- Leads spent ammonia gas from a furnace's retort up through the lid to a valve and burner. Flow: up to 6 m³/h, measured cold.
- Datum: the lid's top face. The pipe stands upright, 420 mm from the lid's centre.
- Below: the lid's hot dome, 4.76 mm stainless sheet at 650 °C, its underside at −205 mm. It alone holds the pipe and carries it about 5 mm outward as it heats.
- Lid top: a radial slot, 23.3 mm wide.
- Water jacket round the pipe, from the lid top to 411 mm, at 2 bar.
- Valve: G1/2 female, 13 mm deep, lower face at 455.5 mm. Valve and burner weigh about 1.3 kg.
- Manometer tail with a 10 mm shank at 429 mm. It must read with the valve shut.
- One per furnace, 25 a year.

Standard 21.3 mm pipe suits both ends: it takes a G1/2 thread directly, without an adapter, and passes the lid's slot with 1 mm on each side. It is 316, like the dome it is welded to, and stands hot ammonia.

I take the heavy pipe with a 3.2 mm wall, because the thread carries valve and burner. Under the thread's root 1.9 mm of steel remains; a 2.6 mm wall would leave 1.3 mm. The 14.9 mm bore is still wide enough: 6 m³/h through 174 mm² is 9.6 m/s, measured cold.

The pipe is 685.5 mm long, from 12 mm under the dome to the bottom of the valve's thread. In one piece it has no joint inside the water jacket, where a leak would let water into the retort.

The manometer's 10 mm hole is drilled through one wall only, between jacket and valve. The gas is cooled there, and the pressure is still the retort's when the valve is shut.

The model, in CadQuery:

```python
"""Exhaust pipe.

z = 0 is the pipe's lower end, 217 mm below the lid's top face, and x points away from the lid's centre.
The heights EXHAUST_Z, EXHAUST_TAP_Z and VALVE_Z count from the floor, where the lid's top face is at 1802.
"""

import cadquery as cq

G12 = 20.955
PITCH = {G12: 1.814}
PIPE_D = 21.3
EXHAUST_WALL = 3.2  # heavy series: its threads carry valve and burner
EXHAUST_BORE = PIPE_D - 2 * EXHAUST_WALL
EXHAUST_Z = 1585
EXHAUST_TAP_Z = 2231
EXHAUST_TAP_AZ = -80
VALVE_Z = 2285
VALVE_L = 55
VALVE_THREAD = 13
SMALL_TAIL = (10, 12, 18)

EXHAUST_L = VALVE_Z - VALVE_L / 2 + VALVE_THREAD - EXHAUST_Z

depth = round(0.7 * PITCH[G12], 1)
run_out = round(2 * PITCH[G12])
thread_end = EXHAUST_L - VALVE_THREAD - run_out

pipe = (
    cq.Workplane("XZ")
    .polyline(
        [
            (EXHAUST_BORE / 2, 0),
            (PIPE_D / 2, 0),
            (PIPE_D / 2, thread_end - 1),
            (G12 / 2, thread_end),
            (G12 / 2, EXHAUST_L - depth),
            (G12 / 2 - depth, EXHAUST_L),
            (EXHAUST_BORE / 2, EXHAUST_L),
        ]
    )
    .close()
    .revolve(360, (0, 0, 0), (0, 1, 0))
)

# The tap hole goes through one wall only
tap = (
    cq.Workplane("YZ", origin=(0, 0, EXHAUST_TAP_Z - EXHAUST_Z))
    .circle(SMALL_TAIL[0] / 2)
    .extrude(PIPE_D)
    .rotate((0, 0, 0), (0, 0, 1), EXHAUST_TAP_AZ)
)

result = pipe.cut(tap)
```
